Can you draw the small arm that makes a slip ring's rotor turn with the camera head? Take the turning axis as datum.

The rotor ends in a flat-sided tongue on that axis, 11 mm long in the radial direction and 6.1 mm wide. It stands from 2 mm below to 6 mm above the surface you mount on. That surface is the top of a sensor, 16 mm wide, reaching from 23.5 to 58 mm from the axis. Two M3 screws already hold the sensor, 54.5 mm out and 4.5 mm either side of the centre line, and can hold your part too.

Rotor drag is below 0.1 N·m. Don't load the rotor sideways or lengthwise, because its bearings are tiny. Wires leave from the top of the tongue. It's dry in there. We need 200 a year.

The rotor must be turned but not pushed, so the arm ends in an open slot instead of a clamp. The slot is 6.2 mm wide for the 6.1 mm tongue and runs from 7 mm short of the axis to the arm's end, 6 mm past it, so the 11 mm tongue has 1.5 mm free at its inner end. The slot's inner corners are rounded to 1 mm, and need that room: if the slot ended 6 mm short of the axis, the tongue's square corners would hit them 0.2 mm before the arm is in place, which would push the rotor sideways. At 7 mm the rounding starts 0.5 mm beyond the tongue. The open end lets the arm slide on from the side or drop over the tongue with the wires in place.

At 0.1 N·m the tongue's ends press with about 0.1 / 0.011 = 9 N. A flat 2 mm strip of 5052-H32 carries that easily, and the tongue passes right through its thickness. The 0.1 mm of side play allows roughly half a degree of lost motion each way, which a slip ring doesn't mind.

The strip is 16 mm wide, like the sensor below it, and leaves 4.9 mm prongs. Two 3.4 mm holes share the sensor's screws. It is laser-cut flat.

CAD program (CadQuery, mm):

```python
"""Slip ring fork. The turning axis stands at x = 0, y = 40 (WORM_CENTRES), and the sensor's top is z = 0."""

import cadquery as cq

THIN = 2
WORM_CENTRES = 40
CLEAR = {3: 3.4, 4: 4.5, 5: 5.5, 6: 6.6, 8: 9, 12: 12.5}
SIDES = (-1, 1)

READER_HOLES = [(s * 4.5, -14.5) for s in SIDES]

tip = WORM_CENTRES + 6
fork = (
    cq.Workplane("XY")
    .polyline([(-8, -19), (8, -19), (8, tip), (3.1, tip), (3.1, tip - 13), (-3.1, tip - 13), (-3.1, tip), (-8, tip)])
    .close()
    .extrude(THIN)
    .edges("|Z")
    .fillet(1)  # the slot's inner rounding lies beyond the tongue's square corners
)

result = fork.faces(">Z").workplane(origin=(0, 0, 0)).pushPoints(READER_HOLES).hole(CLEAR[3])
```
